We need the hinge pin for a fingertip joint in a prosthetic hand.

Take the joint's middle plane as y = 0. Two titanium ears run from 4.6 to 6.9 mm on either side. Each has a reamed 3.0 mm hole, countersunk at 90° to 4.5 mm at the outer face. Between the ears a pulley with a reamed 3.0 mm bore, 8.8 mm long, turns on the pin through 80°.

A cord pulls on the pulley in the plane y = −2.8, with 643 N in a full grip. Nothing may stand out of the ears' outer faces, because a glove slides over them. The pin must come out for service with small hand tools, from joints that are reached only from the sides. It runs dry or with a trace of grease. Each hand has three such joints; we build 100 hands a year.

With 9.2 mm between the ears and the cord near one of them, bending decides. Taking the ears' bearing middles 10.6 mm apart, the near one carries 643 × 8.0 / 10.6 = 485 N; on a 2.6 mm arm that bends a 2.96 mm shank with about 495 MPa. So the pin is stainless steel 420, turned, hardened and ground, which also gives the pulley a hard journal.

A thread cut on the shank would take bearing length from one ear. Instead the plain shank reaches into both ears and ends 1.1 mm short of the far face. That end is tapped M2 for a countersunk screw, whose head fills the far countersink. The other end has a 4.1 mm countersunk head, flush with its ear. The screw only keeps the pin in, with a drop of thread locker so that the pulley's swing doesn't work it loose; undo it and the pin pushes out sideways.

With a smooth, flush head, nothing would hold the pin while the screw is undone, and the two could spin together. So the head has a screwdriver slot right across, 0.6 mm wide and 0.5 mm deep, cut before hardening; that stays within the head's 0.77 mm and takes nothing from the shank.

The model, in build123d:

```python
"""Outer pin, drawn along z from its tapped end: z = 0 lies at y = 5.8 in the joint, and z runs toward -y, to the head's face at y = -6.9."""

import math
from collections import namedtuple
from build123d import *

Z = Vector(0, 0, 1)
Bore = namedtuple("Bore", "at along d depth kind sink pitch", defaults=("drill", 0, 0))
Round = namedtuple("Round", "steps grooves bores thread edge", defaults=((), (), None, 0.3))
Sheave = namedtuple("Sheave", "z width root")  # a groove with a round bottom
COARSE = {1.6: 0.35, 2: 0.4, 2.5: 0.45, 3: 0.5, 4: 0.7}
RUN_OUT = 0.8
LEAD_ANGLE = 30
OUTER_PIN_L = 13.8


def barrel_pin(d, span, m, head):
    """A pivot whose whole shank bears in both ears: a countersunk head at one end, and a countersunk screw in the other."""
    cone = (head - d) / 2
    return Round([(d, span - BARREL_SHORT[m] - cone - 0.2), (d, head, cone), (head, 0.2)], bores=[Bore(Z * 0, Z, m, 3.7, "tap", m + 0.6)], edge=0.1)


BARREL_SHORT = {2: 1.1, 2.5: 1.4}  # room for the screw's head
OUTER_PIN = barrel_pin(2.96, OUTER_PIN_L, 2, 4.1)
SLOT_W, SLOT_DEPTH = 0.6, 0.5  # a screwdriver holds the pin here while its screw is undone
PLUG_L = {2.5: 2.5, 3: 3, 4: 4}
PLUG_SUNK = {2.5: 0, 3: 1, 4: 0}


def outline(points):
    """A face through the points, whichever way round they run."""
    face = Face(Wire.make_polygon([Vector(*p) for p in points]))
    return face if face.normal_at().Z > 0 else -face


def cuts(hole):
    """The tools that make a hole, in turn: (tool, diameter, depth at full diameter)."""
    pitch = hole.pitch or COARSE.get(hole.d)
    pilot = round(round(hole.d, 1) - (0.15 if hole.d < 13 else 0.25), 2)
    if hole.kind == "plug":
        return [("drill", round(hole.d - pitch, 2), hole.depth), ("tap", hole.d, PLUG_SUNK[hole.d] + PLUG_L[hole.d] + 5 * pitch)]
    if hole.kind == "tap":
        return [("drill", round(hole.d - pitch, 2), hole.depth + (RUN_OUT if hole.pitch else 1.6 * pitch)), ("tap", hole.d, hole.depth)]
    if hole.kind in ("ream", "bore"):
        return [("drill" if hole.kind == "ream" else "flat", pilot, hole.depth + 0.5), ("ream", hole.d, hole.depth)]
    if hole.kind == "seat":
        return [("flat", round(hole.d, 1) - 0.5, hole.depth + 0.5), ("ream", hole.d, hole.depth)]
    return [(hole.kind, hole.d, hole.depth)]


def recess_edge(hole):
    """(radius, depth) along an undercut: 45 degrees where an O-ring leaves the bore, and a lead-in where it enters it again."""
    rise = (hole.d - hole.sink) / 2
    return [(hole.sink / 2, -rise), (hole.d / 2, 0), (hole.d / 2, hole.depth), (hole.sink / 2, hole.depth + rise / math.tan(math.radians(LEAD_ANGLE)))]


def drill(holes):
    """Takes the holes out of the piece that is being built."""
    for hole in holes:
        edge = [(0, 0)]
        for tool, d, depth in reversed(cuts(hole)):
            edge += [(d / 2, edge[-1][1]), (d / 2, depth)]
        edge.append((0, depth + (0.3 * d if tool == "drill" else 0)))
        if hole.kind == "recess":
            edge = recess_edge(hole)
            edge += [(0, edge[-1][1]), (0, edge[0][1])]
        elif hole.kind == "lead":
            edge[1] = (hole.sink / 2, 0)
        elif hole.sink:
            edge[1:2] = [(hole.sink / 2, 0), (hole.d / 2, (hole.sink - hole.d) / 2)]
        room = Solid.revolve(Plane.XZ * outline(edge), 360, Axis.Z)
        add(Plane(origin=hole.at, z_dir=hole.along) * room, mode=Mode.SUBTRACT)


def contour(piece):
    """(radius, z) along the outside of a turned piece, with its edges chamfered and without its grooves."""
    points, z = [(0, 0)], 0
    for step in piece.steps:
        points += [p for p in ((step[0] / 2, z), (step[-2] / 2, z + step[-1])) if p != points[-1]]
        z += step[-1]
    points.append((0, z))
    out = []
    for (r0, z0), (r, z), (r1, z1) in zip(points, points[1:], points[2:]):
        rising, falling = z0 == z and r0 < r == r1, z1 == z and r1 < r == r0
        shoulder = r - (r0 if rising else r1)
        c = 0 if z1 - z0 <= 2 * piece.edge else shoulder if shoulder < piece.edge + 0.25 else piece.edge
        out += [(r - c, z), (r, z + c)] if rising and c else [(r, z - c), (r - c, z)] if falling and c else [(r, z)]
    return [p for k, p in enumerate(out) if k == 0 or math.dist(p, out[k - 1]) > 1e-6]


def half_section(piece):
    edge = contour(piece)
    with BuildSketch(Plane.XZ) as half:
        add(outline([(0, 0), *edge, (0, edge[-1][1])]))
        for groove in piece.grooves:
            z, width, root = groove
            with Locations((root / 2, z)):
                (SlotOverall if isinstance(groove, Sheave) else Rectangle)(max(r for r, _ in edge), width, align=Align.MIN, mode=Mode.SUBTRACT)
    return half.sketch


piece = OUTER_PIN
holes = ()

with BuildPart() as part:
    revolve(half_section(piece), Axis.Z)
    drill([*piece.bores, *holes])
    with Locations((0, 0, contour(piece)[-1][1])):  # the slot, right across the head's face
        Box(5, SLOT_W, 2 * SLOT_DEPTH, mode=Mode.SUBTRACT)

result = part.part
```
